Close the top of a sprayer's fan case and let the air out into eight hoses.

The case is a sheet-steel box, open at the top: 206 mm from front to back and 600 mm across, outside, with 3 mm walls at front and back. Air leaves at 0.02 bar. Each hose is 90 mm outside and slides over a tube spigot, 84 mm outside and 80 mm inside, that stands on your piece. Four hoses go to each side of the machine. Where they stand is up to you, but they must not touch one another or reach past the case. The fan turns at 2,430 rpm, so expect steady vibration. The sprayer is built three times a year.

Eight hoses of 90 mm don't fit on this case in one row, so they stand in two rows of four. The rows are 98 mm apart, which leaves 8 mm between hoses. They lie 52 and 150 mm from the front edge, so each hose stays within the 206 mm depth. Across the case the pitch is 140 mm, symmetrical about the middle, with four hoses for each side.

The plate is 206 × 600 mm and sits on the case's walls, where it is welded. Its holes are 80 mm, the spigots' bore, so the air meets no step and the spigots have an edge to stand on. Together they open 0.040 m².

It is 3 mm S235 like the case, laser cut and flat. The air bends a plain strip across the case to only about 7 MPa. The narrowest steel between two holes is 18 mm, and the welded spigots stiffen it against vibration.

The part in CadQuery (millimetres):

```python
"""Fan top."""

import cadquery as cq

FAN_DEPTH = 200
FAN_R = 300
FAN_SHEET = 3
SPIGOTS, HOSE_D = [(x, y) for x in (52, 150) for y in (-210, -70, 70, 210)], 90


def make_fan_top():
    return (
        cq.Workplane("XY")
        .box(FAN_DEPTH + 2 * FAN_SHEET, 2 * FAN_R, FAN_SHEET, centered=(True, True, False))
        .edges("|Z")
        .fillet(3)
        .translate((-FAN_DEPTH / 2 - FAN_SHEET, 0, 0))
        .cut(
            cq.Workplane("XY")
            .pushPoints([(-x, y) for x, y in SPIGOTS])
            .circle((HOSE_D - 10) / 2)
            .extrude(FAN_SHEET)
        )
    )


result = make_fan_top()
```
